- An upright air cylinder lifts a dispensing head. This part holds the cylinder on a vertical plate.
- Cylinder: ISO 15552, bore 32, rod down. Its end face is 47 mm square with four M6 threads on a 32.5 mm square. A locating nose of 30 mm diameter stands out 18 mm round the rod.
- The cylinder's axis must lie 30 mm in front of the plate and parallel to it, since the rod drives a slide on a rail there.
- The plate is aluminium, 10 mm thick, and can be reached from behind.
- Force along the axis: 480 N one way, 415 N the other, at every stroke.
- Needed: 12 a year.

Position and squareness matter more than strength here, so I mill the part from aluminium plate. The edge that meets the vertical plate and the 30 mm bore for the nose come from the same piece, and the bore places the axis at 30 mm without help from the screws.

The block is 62 x 58 x 12 mm. Four 6.6 mm holes take the cylinder's screws from below. Two M5 threads in the rear edge take screws through the plate. They sit 50 mm apart, which keeps about 3 mm of metal between them and the nearest cylinder holes.

The moment is 480 N x 30 mm = 14.4 N m. With the threads at mid-thickness the lever is 6 mm, so each M5 sees about 1.2 kN, which it carries easily. A thinner shelf would shorten that lever and the walls round the threads.

The model, in CadQuery:

```python
"""Cylinder shelf. The origin lies on the cylinder's axis, at the shelf's underside; z points up, and the vertical plate's face is y = -30."""

import cadquery as cq

PITCH = {3: 0.5, 4: 0.7, 5: 0.8, 6: 1, 8: 1.25, 10: 1.5, 12: 1.75}
CORE = {3: 2.5, 4: 3.3, 5: 4.2, 6: 5, 8: 6.8, 10: 8.5, 12: 10.2}
CLEARANCE = {3: 3.4, 4: 4.5, 5: 5.5, 6: 6.6, 8: 9, 10: 11, 12: 14}
CELL = 40

GUIDE_15_HEIGHT = 28  # a profile rail and its square ball block (ISO 12090-1)
AIR_HOLES = 32.5
AIR_PILOT = 30
MAIN_Y = -370
MAIN_FACE = MAIN_Y + CELL / 2
CARRIAGE_T = 12
CARRIAGE_Y = MAIN_FACE + GUIDE_15_HEIGHT
SPACER_L = 42
HEAD_T = 10
HEAD_Y = CARRIAGE_Y + CARRIAGE_T + SPACER_L
HEAD_FACE = HEAD_Y + HEAD_T
CYLINDER_Y = -228
SHELF_W, SHELF_D, SHELF_T = 62, 58, 12


def blind_depth(size, thread):
    return round(thread + 4 * PITCH[size])


SHELF_SCREWS = [(-25, 0), (25, 0)]
shelf_face = HEAD_FACE - CYLINDER_Y

piece = (
    cq.Workplane("XY")
    .center(0, shelf_face + SHELF_D / 2)
    .rect(SHELF_W, SHELF_D)
    .extrude(SHELF_T)
    .edges("|Z")
    .fillet(2)
)

piece = piece.cut(cq.Workplane("XY").circle(AIR_PILOT / 2).extrude(SHELF_T))
piece = piece.cut(
    cq.Workplane("XY")
    .rarray(AIR_HOLES, AIR_HOLES, 2, 2)
    .circle(CLEARANCE[6] / 2)
    .extrude(SHELF_T)
)

# blind (tapped)
piece = (
    piece.copyWorkplane(cq.Workplane("XZ", origin=(0, shelf_face, SHELF_T / 2)))
    .pushPoints(SHELF_SCREWS)
    .cboreHole(CORE[5], 5, 12, blind_depth(5, 12))
)

result = piece
```
